In a wearable lifting arm, a lever passes force from a short link to a spring cylinder. Measured from its pivot (x forward, y up, in mm), the cylinder's shaft is at (−13, 106), the link's M5 screw at (−65, −10) and a hand knob, also on an M5 screw, at (−130, −56). The pivot and cylinder shafts have 6 mm ends. The link can pull with about 400 N when the arm loses its load near the bottom. A spacer, 15 mm across, crosses the lever's plane on an arc of 100 mm radius about the link's screw and must stay clear. Room across the plane is tight. Yearly need: five.

All four points lie in one plane and room across it is short, so this is a flat plate, laser-cut from 5 mm 7075.

A band 19 mm wide runs from the cylinder's shaft over a knee and an elbow to the knob. A 22 mm branch joins it to the pivot and a 17 mm branch to the link. The worst place is the knee: with the arm down, the link's 400 N acts about 65 mm from it, which is 26 N m. On 19 × 5 mm that gives about 87 MPa, leaving a wide margin for the jolt when the arm is caught.

The rounded end at the knob reaches 89 mm from the link's screw. The spacer's inner edge passes at 92.5 mm, so 3.5 mm stays free.

The laser leaves holes too rough for shafts, so the two 6 mm holes are reamed in a jig. The link's hole is tapped M5, and the knob's is a clearance hole.

The model, in build123d:

```python
"""Lever."""

import math
from build123d import *

def polar(radius, degrees):
    return Vector(radius * math.cos(math.radians(degrees)), radius * math.sin(math.radians(degrees)))


CLEAR = {3: 3.4, 4: 4.5, 5: 5.5, 6: 6.6}
LIFT = 9
TAIL = 66
LINK_PIN = -polar(TAIL, LIFT)
SHAFT_END_D = 6
LEVER_T = 5
CRANK_R, CRANK_ANGLE = 107, 88
CRANK_PIN = polar(CRANK_R, CRANK_ANGLE + LIFT)
LEVER_KNEE, LEVER_ELBOW, LEVER_TAIL = Vector(-10, 32), Vector(-70, -42), Vector(-130, -56)


def holes(points, diameter):
    with Locations(*[tuple(p) for p in points]):
        Circle(diameter / 2, mode=Mode.SUBTRACT)


def stroke(points, width, mode=Mode.ADD):
    """A round-ended band from point to point."""
    for a, b in zip(points, points[1:]):
        SlotCenterPoint((Vector(a) + Vector(b)) / 2, Vector(b), width, mode=mode)


with BuildPart() as p:
    with BuildSketch():
        stroke([CRANK_PIN, LEVER_KNEE, LEVER_ELBOW, LEVER_TAIL], 19)
        stroke([LEVER_KNEE, (0, 0)], 22)
        stroke([LINK_PIN, (LEVER_KNEE + LEVER_ELBOW * 2) / 3], 17)
        holes([(0, 0), CRANK_PIN], SHAFT_END_D)
        holes([LINK_PIN], 5)
        holes([LEVER_TAIL], CLEAR[5])
    extrude(amount=LEVER_T)

result = p.part
```
